- Corrects the balance of a 1.2 kg fan rotor to G6.3 at about 2,500 rpm, which allows some 29 g mm in all.
- It goes into cast aluminium pockets, 24 at each end of the rotor, on a 37.8 mm radius.
- Pocket floor: 2.9 mm radially by 6.5 mm, corner radius 0.9 mm. The walls open by 4° a side; a 0.6 mm fillet runs round the floor.
- The shallowest pocket wall is 5.8 mm high, and nothing may stand out of it.
- The pockets are painted before balancing.
- Fitted by hand at the balancing machine; it must stay put at 3,000 rpm.
- About two a rotor, 100,000 a year.

The pocket already has a self-holding taper, so the weight is a wedge with the same 4° sides. It is pushed in, wet with adhesive, until it is tight. In use the centrifugal force, about 2 N, presses it against a pocket wall and not out of the pocket.

The sides are 0.05 mm smaller than the pocket all round, for paint and adhesive. The narrow end stops 0.8 mm above the floor, so it clears the 0.6 mm fillet. From there the wedge is 4 mm high and ends 1 mm below the shallowest wall. It needs that room: on a 4° taper, each 0.01 mm of thicker paint or tighter casting a side lifts the weight by 0.14 mm. A 5 mm wedge would end level with the wall, and 0.02 mm would already make it stand out by 0.3 mm, which the brief forbids. The 1 mm is enough for 0.07 mm a side.

Zinc is heavy for its size and die-casts cleanly with this draft. The piece weighs about 0.55 g, which gives 21 g mm at 37.8 mm radius. One size is enough: two weights eleven pockets apart leave only 5.5 g mm, and other spacings give the steps between.

The part in build123d (millimetres):

```python
"""Balance weight. A wedge with the pocket's own self-holding taper; it is pushed in, wet with adhesive, until it is tight."""

from build123d import *

DRAFT, POCKET_CORNER = 4, 0.9
POCKET_W = 2.9
POCKET_L = 6.5
WEIGHT_Z, WEIGHT_H = 0.8, 4  # 1 mm below the shallowest wall, as thick paint lifts it; 21 g mm each, two set apart give less, down to 5.5
BOND = 0.05  # room for paint and adhesive round a weight

with BuildPart() as weight:
    with BuildSketch():
        RectangleRounded(POCKET_W - 2 * BOND, POCKET_L - 2 * BOND, POCKET_CORNER - BOND)
    extrude(amount=WEIGHT_Z + WEIGHT_H, taper=-DRAFT)
    split(bisect_by=Plane.XY.offset(WEIGHT_Z))

result = weight.part
```
